The left drive wheel of a floor robot hangs on a swinging arm. This housing is the arm's body. Datum: motor axis at its mounting face; x forward, z outboard.

- Motor: 24.4 mm can behind z = 0, 6.4 mm boss, two M3 holes 17 mm apart, one above the other. The M3 x 4 screws may enter it by 2 mm.
- Gears 26.7, 32 and 39.5 mm across at x = 16.1, 35.35 and 59.5, starting at z = 3.2, 8 and 13.3. The first two turn on 2 mm pins from z = 1.
- The wheel's axle runs in a 9 mm bush, 9 mm long, flange face at z = 13.1.
- A screwed cover closes the housing at z = 20.3.
- The arm swings about the motor axis in a 29.3 mm saddle, z = -3.4 to -1.2. A 9 mm trunnion on the cover turns in a second saddle, z = 25 to 27.2.
- A spring pulls forward with 12 N, 33 mm above the axis, at z = 1.5.
- A slot's end, 10.8 mm ahead and 26.8 mm above the axis, must stop the drop at 13°.
- Grease inside; 30,000 a year.

One moulding can hold motor, gears and pivot in line without adjustment, so this is an ABS tub parted at the motor's face.

The floor is 2 mm thick, which leaves 2 mm of a 4 mm screw in the motor. Round the can stands a sleeve with a 24.6 mm bore and a 29 mm outside. It is the inner pivot and the cover has the outer one, so the arm needs no shaft of its own.

Bosses carry the gear pins to 0.2 mm below each gear. The bush sits in a drafted hole whose last 2.2 mm is plain and 0.08 mm tight. Three bosses take the cover's screws.

The spring's lug is 9 mm wide and 3 mm thick. Half its width, 4.5 mm, follows from the stop: (10.8 - 26.8 x tan 13°) x cos 13°. The 12 N act about 17 mm above its root and bend it with 12 x 17 / 40 = 5 MPa, which ABS carries for long periods.

CAD program (CadQuery, mm):

```python
"""Left gear case."""

import math
import cadquery as cq

THIN_WALL = 2  # inner mouldings
DRAFT, CORE_DRAFT = 0.7, 0.55  # degrees
CLEAR_D = 3.2
SMALL_BOSS_D = 4.6
SMALL_PILOT_D = 1.7
STAGES = [(0.5, 12, 52), (0.6, 12, 52), (0.8, 12, 48)]  # module, teeth of the pinion, teeth of the wheel
SWELL_ROOM = [0.1, 0.05, 0.15]  # on each centre distance, for the 0.8 % that its nylon gear grows in damp air
GEAR_X = [sum(m * (a + b) / 2 for m, a, b in STAGES[:k]) + sum(SWELL_ROOM[:k]) for k in range(4)]  # motor, two pins, axle
ARM_LENGTH = GEAR_X[3]
CASE_Y, CASE_DEPTH, CASE_TAIL_R, CASE_NOSE_R = 85, 20.3, 16, 23
LAYERS = [(3.2, 7.2), (8, 12.5), (13.3, 19.1)]  # faces of the three gear wheels
END_PLAY = 0.2
PIN_D = 2
PIN_Z = 1
CASE_EARS = [(-12.4, 0), (ARM_LENGTH + 14, 20), (ARM_LENGTH + 14, -20)]
BUSH_D = 9
BUSH_LENGTH = 9
BUSH_FLANGE_T = 1
INNER_TRUNNION_D = 29
RUNNING_PLAY = 0.3
LUG_R, LUG_W, LUG_T = 33, 9, 3
MOTOR_D = 24.4
MOTOR_BOSS_D = 6.4
MOTOR_PITCH = 17
OPENING_Y = (83.8, 110, 129.5)  # wheel opening in the robot's base: inner side, step, outer side; like CASE_Y, from the robot's middle


def lean(height, angle=DRAFT):
    """How far a drafted face moves over that height."""
    return abs(height) * math.tan(math.radians(angle))


def level(z):
    """A workplane at that height."""
    return cq.Workplane("XY", origin=(0, 0, z))


def post(x, y, d, foot, end):
    """A round boss from height foot up to height end: d across at its end, wider by the draft at its foot."""
    return level(foot).center(x, y).circle(d / 2 + lean(end - foot)).extrude(end - foot, taper=DRAFT)


def turned(points):
    """A half section of (radius, height) points, revolved about z."""
    return cq.Workplane("XZ").polyline(points).close().revolve(360, (0, 0, 0), (0, 1, 0))


def bore(d, mouth, end, lead=0.3, taper=0):
    """A hole, open at the top, with a lead-in at its mouth; it is plain, or narrows by the taper."""
    return turned([(0, mouth), (d / 2 + lead, mouth), (d / 2, mouth - lead), (d / 2 - lean(end - mouth, taper), end), (0, end)])


def pilot(d, mouth, end):
    """The cored hole for a thread-forming screw: d across at half the screw's grip."""
    return bore(d + 0.06, mouth, end, taper=CORE_DRAFT)


def case_line(z, grow=0):
    """Outline of the gear case at height z: a small circle at the motor, a large one at the axle."""
    slope = math.asin((CASE_NOSE_R - CASE_TAIL_R) / ARM_LENGTH)
    tail, nose = CASE_TAIL_R + grow, CASE_NOSE_R + grow
    ax, ay = -tail * math.sin(slope), tail * math.cos(slope)
    bx, by = ARM_LENGTH - nose * math.sin(slope), nose * math.cos(slope)
    return (
        level(z)
        .moveTo(bx, -by)
        .threePointArc((ARM_LENGTH + nose, 0), (bx, by))
        .lineTo(ax, ay)
        .threePointArc((-tail, 0), (ax, -ay))
        .close()
    )


def bush_seat(mouth):
    """Press fit for a flanged bush 6 x 9: drafted from its mouth, with a plain land at the far end."""
    r, depth = (BUSH_D - 0.08) / 2, BUSH_LENGTH - BUSH_FLANGE_T + 0.2
    wide = r + lean(depth - 2.2, CORE_DRAFT)
    return turned([(x, mouth - z) for x, z in ((0, 0), (wide + 0.3, 0), (wide, 0.3), (r, depth - 2.2), (r, depth), (0, depth))])


INNER_BUSH_Z = LAYERS[2][0] - END_PLAY - BUSH_FLANGE_T

case = case_line(0, lean(CASE_DEPTH)).extrude(CASE_DEPTH, taper=DRAFT)

# lug for the spring
lug_length = LUG_R + LUG_W / 2
lug = (
    cq.Workplane("XY")
    .box(LUG_W, lug_length, LUG_T, centered=(True, True, False))
    .edges("|Z")
    .fillet(LUG_W / 2 - 0.1)
    .translate((0, -lug_length / 2, 0))
)
case = case.union(lug)
case = case.cut(level(0).center(LUG_W / 2 - 3, -LUG_R).circle(1).extrude(LUG_T))

case = case.cut(case_line(CASE_DEPTH, -1.6).extrude(THIN_WALL - CASE_DEPTH, taper=DRAFT))

for x, y in CASE_EARS:
    case = case.union(post(x, y, SMALL_BOSS_D, 0, CASE_DEPTH))
    case = case.cut(pilot(SMALL_PILOT_D, CASE_DEPTH, 4.5).translate((x, y, 0)))

# ties the rear boss to the wall
x0, x1 = 0.8 - CASE_TAIL_R, CASE_EARS[0][0] - 1.3
case = case.union(level(1).center((x0 + x1) / 2, 0).rect(x1 - x0, 4).extrude(CASE_DEPTH - 2.2, taper=DRAFT))

for x, (low, _) in zip(GEAR_X[1:3], LAYERS):
    case = case.union(post(x, 0, 5, 1, low - END_PLAY))
    case = case.cut(bore(PIN_D + 0.02, low - END_PLAY, PIN_Z).translate((x, 0, 0)))

case = (
    case.union(post(ARM_LENGTH, 0, BUSH_D + 3.4, 1, INNER_BUSH_Z))
    .cut(bush_seat(INNER_BUSH_Z).translate((ARM_LENGTH, 0, 0)))
    .cut(level(THIN_WALL).center(ARM_LENGTH, 0).circle((BUSH_D - 2) / 2).extrude(INNER_BUSH_Z - THIN_WALL))
)

# the sleeve round the motor is the inner trunnion
r, collar, end = INNER_TRUNNION_D / 2, OPENING_Y[0] - CASE_Y + RUNNING_PLAY, -6
case = case.union(
    turned([(MOTOR_D / 2 + 0.1, 0), (r + 1.4, 0), (r + 1.4, collar), (r + 0.03, collar), (r - 0.04, end + 0.4), (r - 0.4, end),
            (MOTOR_D / 2 + 0.5, end), (MOTOR_D / 2 + 0.18, end + 0.4)])
)

# 370 motor: boss 6.4, two M3 at 17
case = case.cut(level(0).circle((MOTOR_BOSS_D + 0.1) / 2).extrude(THIN_WALL))
case = case.cut(level(0).pushPoints([(0, MOTOR_PITCH / 2), (0, -MOTOR_PITCH / 2)]).circle(CLEAR_D / 2).extrude(THIN_WALL))

result = case
```
